Design the earth contact of a car charging connector. Depths are measured from the connector's front rim.

- Pin: 6 mm, entering from the front; keep room for it to 31 mm.
- Contact band (bought): a sprung sleeve 10 mm long, 6.9 mm outside, of 0.15 mm strip, narrowest at mid-length. That point must lie at 17 mm; the phases' lie at 20, and earth must make first.
- Housing: a bore of 8.8 mm from 10 mm on, widening slightly to the rear; a seat at 38.5; behind it a 10.7 mm bore to 44.5.
- Retainer: covers 44.5 to 47, with a 5.7 mm hole.
- Wire: 6 mm² stranded copper from behind, plus a resistor's 0.6 mm lead, soldered on.
- The socket must give way slightly to a pin off its place.
- Rain in the front must not pass to the rear.
- Carries fault current.
- Outdoors, -25 to 40 °C; 4,000 a year.

Earth has to make 3 mm before the phases, and the band's position decides that. The mouth lies 10.5 mm behind the rim and the band's groove starts 1.5 mm further in, which puts the narrowest point at 10.5 + 1.5 + 5 = 17 mm.

I turn it from brass bar and silver it. C260 is ductile enough for the barrel to be crimped.

- **Bore:** 6.4 mm, so the band and not the brass grips the pin. The groove is 0.25 mm deep and sinks the ends of the 0.15 mm band 0.1 mm below the bore, where the pin cannot catch them.
- **Collar:** 10.5 mm across, it stops at the seat. A shoulder behind it stops at the retainer, with 0.2 mm of float between the two. An O-ring of 1.5 mm cord in the collar seals and still allows side play.
- **Barrel:** 5.4 mm outside and 3.6 inside, it passes the retainer's hole and takes the wire 11 mm deep.

The model, in build123d:

```python
"""Earth socket. Its mouth is z = 0, 10.5 mm behind the connector's front rim; z runs to the rear."""

import math
from build123d import *

POWER_SOCKET = dict(pin=6, bore=14.5, tube=13.8, mouth=13.5, body=8.5, collar=10.5, clear=6.4, band=6.9, band_l=10, waist=5.6, barrel=5.4, core=3.6, slot=5)
EARTH_SOCKET = POWER_SOCKET | dict(mouth=10.5)  # longer, so that earth makes first and breaks last
PIN_ROOM = 31
BAND_AT = 1.5
BARREL_L = 13
CORE_DEEP = 11
EDGE = 0.3
NOSE_L = 44.5
SEAT_AT, COLLAR_L, FLOAT = 38.5, 4.5, 0.2  # each socket's collar floats between its seat and the retainer
RING_GROOVE_W = 2
RING_GROOVE_DEEP = 1.1
RING_AT = SEAT_AT + COLLAR_L / 2
size = EARTH_SOCKET

body, collar, barrel, core, clear, band = (size[key] / 2 for key in ("body", "collar", "barrel", "core", "clear", "band"))
seat, ring, shoulder, deep = (z - size["mouth"] for z in (SEAT_AT, RING_AT, NOSE_L - FLOAT, PIN_ROOM))
end, point = shoulder + BARREL_L, math.tan(math.radians(20))
with BuildPart() as socket:
    with BuildSketch(Plane.XZ):
        Polygon((body, 0), (body, seat), (collar, seat), (collar, seat + COLLAR_L), (body, seat + COLLAR_L), (body, shoulder), (barrel, shoulder),
                (barrel, end), (core, end), (core, end - CORE_DEEP), (0, end - CORE_DEEP - core * point),
                (0, deep + clear * point), (clear, deep), (clear, EDGE), (clear + EDGE, 0), align=None)
        with Locations((collar, ring)):
            Rectangle(2 * RING_GROOVE_DEEP, RING_GROOVE_W, mode=Mode.SUBTRACT)
        with Locations((0, BAND_AT)):
            Rectangle(band, size["band_l"], align=Align.MIN, mode=Mode.SUBTRACT)
    revolve(axis=Axis.Z)

result = socket.part
```
